A rod raises and lowers a robot's forearm by the tail of its elbow housing, and this part joins the two. The tail is an aluminium lug 40 mm thick with a 35 mm H7 bore right through and four M5 threads on a 46 mm circle in its outer face. Counting from the lug's inner face, a loose steel collar takes the first 4 mm. Then comes the rod's roller bearing, 25 mm bore and 30 mm wide, whose inner ring must be clamped endways against the collar and slide on by hand. The rod pushes and pulls at the bearing's middle, 19 mm from the lug, with 7 kN in steady work and 15.4 kN at peak, reversing with every move. There must be no play in the lug. The arm works in a dusty hall. 800 pieces a year.

This is a cantilever under a reversing load, so the step between journal and shank decides it. The last full 25 mm section lies 16.5 mm from the load: 15,400 × 16.5 = 254 N m, or about 166 MPa at peak and 75 MPa in steady work. 42CrMo4 carries that, and a 2.5 mm fillet softens the step. The collar's chamfer has to clear this fillet.

The shank is turned to 35 s6, 35.043 to 35.059 mm, for a press fit over nearly the full 40 mm of the lug, which is to keep the reversing load from working it loose. A shank of 35.03 mm could still get play: an H7 bore may measure 35.025 mm, which would leave only 0.005 mm of press, and the aluminium outgrows the steel by that much when the arm warms by 14 °C. With s6 at least 0.018 mm is left, enough for 50 °C of warming. A 56 × 4 mm flange stops it at depth, and four M5 screws keep it there.

The journal is 0.01 mm under the bearing's bore, so the ring slides on. It ends 0.5 mm short of the ring's face, so an M8 screw and washer in the end clamp the ring and not the pin. The M8 thread stops well before the fillet.

The part in CadQuery (millimetres):

```python
"""Tail pin. z = 0 is the lug's inner face: shank and flange lie above it, collar and bearing below."""

import math
import cadquery as cq

SLIP = 0.01  # play of a bearing ring that slides on
PRESS = 0.051  # on the shank, over the lug's 35 mm bore: the middle of s6
PITCH = {3: 0.5, 4: 0.7, 5: 0.8, 6: 1, 8: 1.25, 10: 1.5}
CLEAR = {3: 3.4, 4: 4.5, 5: 5.5, 6: 6.6, 8: 9, 10: 11, 16: 18}
ROD_GAP = 2
EYE_BEARING, PIN_D, PIN_FLANGE, PIN_PCD, PIN_FILLET, TAIL_SEAT = (25, 47, 30), 35, (56, 4), 46, 2.5, 40  # the rod carries 7 kN in steady work and 15.4 at peak
END_GAP = 0.5


def tapped(m, depth):
    """What a blind tapped hole takes away, upwards from the origin."""
    pitch = PITCH[m]
    drilled = depth + math.ceil(4 * pitch) / 2
    d = round(m - pitch, 1)
    return (
        cq.Workplane("XZ")
        .polyline([(0, 0), (m / 2, 0), (m / 2, depth), (d / 2, depth), (d / 2, drilled), (0, drilled + 0.3 * d)])
        .close()
        .revolve(360, (0, 0), (0, 1))
    )


EYE_LIP = 2
EYE_SHOULDER = -ROD_GAP - EYE_LIP
PIN_END = EYE_SHOULDER - EYE_BEARING[2] + END_GAP


def pin_body(long):
    """It is pressed into a seat of this length, and its journal ends in a large fillet, which the collar covers"""
    journal, shank, (flange, thick) = (EYE_BEARING[0] - SLIP) / 2, (PIN_D + PRESS) / 2, PIN_FLANGE
    return (
        cq.Workplane("XZ")
        .moveTo(0, PIN_END)
        .lineTo(journal - 1, PIN_END)
        .lineTo(journal, PIN_END + 1)
        .lineTo(journal, -PIN_FILLET)
        .tangentArcPoint((PIN_FILLET, PIN_FILLET))
        .lineTo(shank - 0.4, 0)
        .lineTo(shank, 1)
        .lineTo(shank, long)
        .lineTo(flange / 2 - 0.5, long)
        .tangentArcPoint((0.5, 0.5))
        .lineTo(flange / 2, long + thick - 0.5)
        .tangentArcPoint((-0.5, 0.5))
        .lineTo(0, long + thick)
        .close()
        .revolve(360, (0, 0), (0, 1))
    )


long = TAIL_SEAT

piece = (
    pin_body(long)
    .faces(">Z")
    .workplane(origin=(0, 0, 0))
    .polarArray(PIN_PCD / 2, 45, 360, 4)
    .hole(CLEAR[5], PIN_FLANGE[1])
    .cut(tapped(8, 20).translate((0, 0, PIN_END)))
)

result = piece
```
